We need the side wall of a forklift chassis, left and right, 240 a year. It helps the body resist twist when one front leg carries 45 kN and the other little. y from the rear bumper, z from the floor, in mm.

- Stands on the base at z 70; roof level is z 1290.
- Runs from y 280, where the rear panels end, to y 1540.
- Meets cross walls at y 897 to 905 and 1270 to 1278.
- A battery 355 wide, at y 910 to 1265 and z 140 to 924, slides out through it. Its plug, at z 945 to 1045, is reached the same way.
- A scanner and a guide roller work at y 1336 to 1563, up to z 162.
- Fan: 114 opening at (640, 1040), four M4 on a 105 square; four M6 on a 162 square for its grille.
- Charging unit on the right, service screen on the left, both at (640, 720): cable way, four M6 at 170 x 100.
- Bumper: M12 at (330, 228) and (390, 228).
- Battery door: M8 at y 877 and 1298, z 180, 590 and 1000; M6 at the same y, z 920, for the studs on which it hangs.
- Shoulder under the hood's edge: M6 at y 355, 635, 915 and 1195, z 1270.

The wall works as a shear panel, except at the hatch, where only strips 236 mm high over it and 60 under it are left to carry the shear by bending. If the upper strip alone took a leg's whole 45 kN across the hatch's 361 mm, its ends would see 45,000 x 361 / 2 = 8.1 million Nmm. Over a section modulus of 12 x 236² / 6 = 111,000 mm³ that is 73 MPa, far below the 355 at which the steel yields. So a flat plate welded to base, cross walls and roof is enough. It is laser cut from 12 mm S355. That gives the bumper's M12 screws one diameter of thread, so no nuts are needed behind it.

The hatch runs from y 907 to 1268, 3 mm clear of the battery at each end and 2 mm short of the cross walls, which stiffen its edges. It goes up to z 1054, so that a hand reaches the plug. Corners have 6 mm radii.

The front lower corner is cut away from y 1330 and up to z 200, with 20 mm radii, for scanner and guide roller. The threaded holes are drilled and tapped, since cores down to 3.3 mm are too small for the laser in 12 mm plate. All holes go straight through and nothing is bent, so the same piece serves both sides. Edges are broken by 0.3 mm.

The part in build123d (millimetres):

```python
"""Side frame."""

import functools
from build123d import *

CLEARANCE = 50  # to the floor
EDGE_BREAK = 0.3  # chamfer on the cut edges that a hand can meet
BREAK_FROM = 18  # shorter edges, in notches and small holes, go without it


def flank(x=0):
    """Sketch plane (y, z) whose normal points to the right."""
    return Plane.YZ.offset(x)


def outline(*corners):
    """A closed outline through (u, v), or (u, v, size): a corner radius, or a chamfer if the size is negative."""
    with BuildSketch() as sketch:
        Polygon(*[c[:2] for c in corners], align=None)
        for u, v, size in (c for c in corners if len(c) == 3 and c[2]):
            (fillet if size > 0 else chamfer)(sketch.vertices().sort_by_distance((u, v, 0))[0], abs(size))
    face = sketch.sketch.face()
    return face if face.normal_at().Z > 0 else -face


def oblong(u0, u1, v0, v1, radius=0):
    return outline((u0, v0, radius), (u1, v0, radius), (u1, v1, radius), (u0, v1, radius))


def grid(us, vs):
    return [(u, v) for u in us for v in vs]


def pair(u, centre=0):
    return (centre - u, centre + u)


def discs(diameter, *centres):
    return [Face(Wire.make_circle(diameter / 2, Plane((u, v, 0)))) for u, v in centres or [(0, 0)]]


def creases(solid, outside, keep):
    """The sharp outside or inside edges of a solid whose middles pass the test."""
    beside = {}
    for face in solid.faces():
        for edge in face.edges():
            beside.setdefault(edge, []).append((face, edge))
    found = []
    for (one, edge), (other, _) in (faces for faces in beside.values() if len(faces) == 2 and keep(faces[0][1] @ 0.5)):
        turn = one.normal_at(edge @ 0.5).cross(other.normal_at(edge @ 0.5)).dot(edge % 0.5)
        if abs(turn) > 0.15 and (turn > 0) == outside:
            found.append(edge)
    return found


def edges_broken(as_cut, holes=True):
    """The last feature of a piece that lies open to the hand and is too large to be tumbled: a chamfer along its cut edges."""

    @functools.wraps(as_cut)
    def make():
        with BuildPart() as piece:
            add(as_cut())
            sunk = piece.faces().filter_by(GeomType.CONE).edges()
            sharp = [edge for edge in creases(piece.part, True, lambda p: True) if edge.length > BREAK_FROM and edge not in sunk]
            chamfer([edge for edge in sharp if holes or not edge.is_closed], EDGE_BREAK)
        return piece.part

    return make


PANEL_END = 280  # where the side frames begin
BASE_T = 20
FLOOR = CLEARANCE + BASE_T  # top of the base plate
SIDE_X, SIDE_T, SIDE_TOP = 663, 12, 1290
SIDE_OUT = SIDE_X + SIDE_T
BAY = (905, 1270)
TOWER_END = 1540
GUIDE_H = 50
BED_ROLLER_D = 50
BED_ROLLER_Z = 45
BATTERY = (1230, 355, 784)  # DIN 43531 C
BATTERY_Z = FLOOR + BED_ROLLER_Z + BED_ROLLER_D / 2
HATCH_Y, HATCH_SILL, HATCH_HEAD = (BAY[0] + 2, BAY[1] - 2), BATTERY_Z - 10, BATTERY_Z + BATTERY[2] + 130
DOOR_SCREWS = grid((BAY[0] - 28, BAY[1] + 28), (180, 590, 1000))
DOOR_STUDS = grid((BAY[0] - 28, BAY[1] + 28), (920,))
VENT_AT = (640, 1040)
VENT_D = 114
FAN_PITCH = 105
GRILLE = 190
GRILLE_SCREWS = grid(pair(GRILLE / 2 - 14, VENT_AT[0]), pair(GRILLE / 2 - 14, VENT_AT[1]))
FAN_SCREWS = grid(pair(FAN_PITCH / 2, VENT_AT[0]), pair(FAN_PITCH / 2, VENT_AT[1]))
CHARGE_AT, CHARGE_HOLES = (640, 720), (170, 100)
CHARGE_SCREWS = grid(pair(CHARGE_HOLES[0] / 2, CHARGE_AT[0]), pair(CHARGE_HOLES[1] / 2, CHARGE_AT[1]))
SHOULDER_SCREWS = grid((355, 635, 915, 1195), (1270,))
BUMPER_BOLTS = [(330, 228), (390, 228)]
SCANNER_HALF = 39
SIDE_SCANNER = (SIDE_OUT + 2, 1375)
WAY_D = 80


@edges_broken
def make_side_frame():
    with BuildPart() as side:
        with BuildSketch(flank()):
            niche, over = SIDE_SCANNER[1] - SCANNER_HALF - 6, FLOOR + 2 * GUIDE_H + 30  # for the scanner and the guide roller
            add(outline((PANEL_END, FLOOR), (niche, FLOOR), (niche, over, 20), (TOWER_END, over, 20), (TOWER_END, SIDE_TOP), (PANEL_END, SIDE_TOP)))
            add(oblong(*HATCH_Y, HATCH_SILL, HATCH_HEAD, 6), mode=Mode.SUBTRACT)
            add(discs(VENT_D, VENT_AT) + discs(WAY_D, CHARGE_AT), mode=Mode.SUBTRACT)
            add(discs(12, *BUMPER_BOLTS) + discs(8, *DOOR_SCREWS) + discs(6, *GRILLE_SCREWS, *CHARGE_SCREWS, *SHOULDER_SCREWS, *DOOR_STUDS)
                + discs(4, *FAN_SCREWS), mode=Mode.SUBTRACT)
        extrude(amount=SIDE_T)
    return side.part


result = make_side_frame()
```
